Needed: the body of a servo motor, 3,000 a year. It holds the stator, lines up both end shields and sheds the winding's heat. z runs rearward from its front face.

- Shields at z = 0 and z = 132.5, each with a 47.97 mm spigot 5 long and an O-ring.
- Stator: 48.08 mm outside, 75 long, front end at z = 19.5. It must not turn under 4.09 N m, even 100 K warmer.
- Four M3 tie screws run from shield to shield at x = ±13.3, y = ±23.8.
- Each shield is clocked by a 2.5 mm dowel at x = -23.7, y = -13.6.
- M5 flange screws with 8.8 mm washers stand in the four corners in front, on a 63 mm circle.
- Width and height: 60 mm at most. A 21 x 42 label goes on top.
- Heat: about 53 W at stall, through the housing and the flange together; still air at 40 °C.

The section is the same from end to end, so an extrusion gives it for the price of one die. 6063-T6 extrudes well in thin walls and conducts heat well. The length is sawn, faced and bored from both ends.

The section is 55 mm across. Three ribs a side add surface; the flutes between them are 2.4 mm deep and leave about 1.6 mm of wall. The outside, painted black, is 0.22 x 0.1325 = 0.029 m². At 12 W/m²K it sheds 0.029 x 12 x 60 = 21 W when 60 K warmer than the air; the other 32 W must leave through the shields and the flange. A flat 35 mm wide carries the label. The corners follow a 53 mm round, which clears the screws' washers by 31.5 - 4.4 - 26.5 = 0.6 mm and leaves 2.5 mm of wall. A 54 mm round would clear them by only 0.1 mm, and an extrusion can be further off than that. The rear shield's collar carries on this outline, so its designer is asked for a 53 mm round too; at 54 mm it would stand up to 0.5 mm proud at the corners. The sides of the 35 mm flats come nearest to the washers, at 31.5 x cos 45° - 4.4 - 17.5 = 0.37 mm; flats 0.3 mm too wide would take 0.15 mm of that. Channels of 3.6 mm for the tie screws come with the extrusion, so nobody drills 132 mm deep.

The bore is 48 mm, and the heated housing is shrunk over the stator by 0.08 mm. When 100 K warmer, aluminium gains 48 x 11e-6 x 100 = 0.05 mm on steel, and 0.03 mm stays. A 47.2 mm step stops the stator at z = 19.5.

CAD program (CadQuery, mm):

```python
"""Motor housing."""

from math import radians, tan
import cadquery as cq

PRESS = 0.02
LEAD = 0.5
DRILL_POINT = 140
DOWEL_IN = 5
REAMING_STOCK = 0.2
STATOR_D = 48
SHIELD_SPIGOT = 5
TIE_X = 13.3
TIE_Y = 23.8
TIE_PORT = 3.6
MOTOR_DOWEL, MOTOR_DOWEL_D = (-23.7, -13.6), 2.5  # clocks each shield, in the root of a side rib
FRAME_L = 132.5
FRAME_SIDE, FRAME_ROUND, TOP_W, RIBS_H, FRAME_FILLET = 55, 53, 35, 34, 0.8  # the round clears the flange screws' washers
FLUTE_FROM, FLUTE_TO, FLUTE_DEPTH, FLUTE_SLOPE = 3.5, 12, 2.4, 1.5
STATOR_Z, FRAME_STEP = 19.5, 47.2  # the stator stops on the step


def square_of(x, y):
    return [(x, y), (-x, y), (-x, -y), (x, -y)]


def turned(points):
    """A turned piece, from the (radius, z) points of half its section."""
    return cq.Workplane("XZ").polyline(points).close().revolve(360, (0, 0), (0, 1))


def bore():
    """The room inside the frame, with a lead chamfer at each end."""
    r, step = STATOR_D / 2, FRAME_STEP / 2
    return turned([
        (0, 0),
        (r + LEAD, 0),
        (r, LEAD),
        (r, SHIELD_SPIGOT + 1),
        (step, SHIELD_SPIGOT + 1),
        (step, STATOR_Z),
        (r, STATOR_Z),
        (r, FRAME_L - LEAD),
        (r + LEAD, FRAME_L),
        (0, FRAME_L),
    ])


def blind_hole(d, depth, length, major):
    """A blind hole from z = 0 downward, with its drill point; the first length of it is wider, as for a dowel's reamed seat."""
    return turned([
        (0, 0),
        (major / 2, 0),
        (major / 2, -length),
        (d / 2, -length),
        (d / 2, -depth),
        (0, -depth - d / 2 / tan(radians(DRILL_POINT / 2))),
    ])


def dowel_seat(d):
    return blind_hole(d - REAMING_STOCK, DOWEL_IN + 1, DOWEL_IN + 0.2, d - PRESS)


def ribbed_body():
    """The motor's body: a round with a flat block above and below, and three ribs a side."""
    out, floor = FRAME_SIDE / 2, FRAME_SIDE / 2 - FLUTE_DEPTH
    flute = [(out, FLUTE_FROM), (floor, FLUTE_FROM + FLUTE_SLOPE), (floor, FLUTE_TO - FLUTE_SLOPE), (out, FLUTE_TO)]
    body = (
        cq.Workplane("XY").circle(FRAME_ROUND / 2).extrude(FRAME_L)
        .union(cq.Workplane("XY").rect(TOP_W, FRAME_SIDE).extrude(FRAME_L))
        .union(cq.Workplane("XY").rect(FRAME_SIDE, RIBS_H).extrude(FRAME_L))
    )
    for across, up in square_of(1, 1):
        points = [(x * across, y * up) for x, y in flute]
        body = body.cut(cq.Workplane("XY").polyline(points).close().extrude(FRAME_L))
    return body.edges("|Z").fillet(FRAME_FILLET)


TIE_SCREWS = square_of(TIE_X, TIE_Y)

seat = dowel_seat(MOTOR_DOWEL_D)

housing = (
    ribbed_body()
    .cut(cq.Workplane("XY").pushPoints(TIE_SCREWS).circle(TIE_PORT / 2).extrude(FRAME_L))
    .cut(bore())
    .cut(seat.rotate((0, 0, 0), (1, 0, 0), 180).translate((*MOTOR_DOWEL, 0)))
    .cut(seat.translate((*MOTOR_DOWEL, FRAME_L)))
)

result = housing
```
